Inside this part of an 89 N hydrazine thruster, fuel is sprayed onto a bed of catalyst pellets and breaks down at 980 °C and 7.8 bar. From the injector's end it must hold, in order: a 22 mm spray space, 9 mm of it filled by the injector's nose, a perforated disc 39.6 mm across and 3 mm thick, a 0.5 mm screen, the bed (40 mm across, 64 mm long), a second screen and a second disc. The injector enters with a 37.9 mm spigot, 4 mm long, and the throat closes the far end with a 39.9 mm spigot, 5 mm long. In vacuum the aft thruster's chamber sheds heat by radiation from its bare outside. On the forward one a silica sleeve of 42 mm bore is clamped round the chamber, from 2 to 80 mm from the injector's end, to keep its glow from the parts beside it. The craft has two thrusters, which makes eight pieces a year.

The stack fixes the length: 22 + 3 + 0.5 + 64 + 0.5 + 3 + 5 = 98 mm. Everything but the injector goes in from the throat's end, so the bore is 40 mm there and steps down to 38 mm for the spray length. That step is a ledge for the first disc, and it stops the bed from moving toward the injector.

The outside is a plain 42 mm, which also takes the sleeve. The wall is 1 mm round the bed, where 7.8 bar gives 0.78 × 20/1 = 16 MPa, and 2 mm at the injector.

It is bored and turned from thick stainless 316 tube, which welds readily to injector and throat. A black oxide helps the bare chamber to radiate; under the sleeve the wall stays close to the gas's 980 °C. At 980 °C the steel is above its limit for lasting service. A thruster that has to fire for long needs the same shape in a cobalt alloy.

CAD program (CadQuery, mm):

```python
"""Chamber."""

import cadquery as cq

CHAMBER_D = 42
CHAMBER_L = 98
BED_D = 40
SPRAY_ROOM_D = 38
SPRAY_ROOM_L = 22

result = (
    cq.Workplane("XY")
    .circle(CHAMBER_D / 2)
    .extrude(CHAMBER_L)
    .faces(">Z")
    .workplane()
    .cboreHole(SPRAY_ROOM_D, BED_D, CHAMBER_L - SPRAY_ROOM_L)
)
```
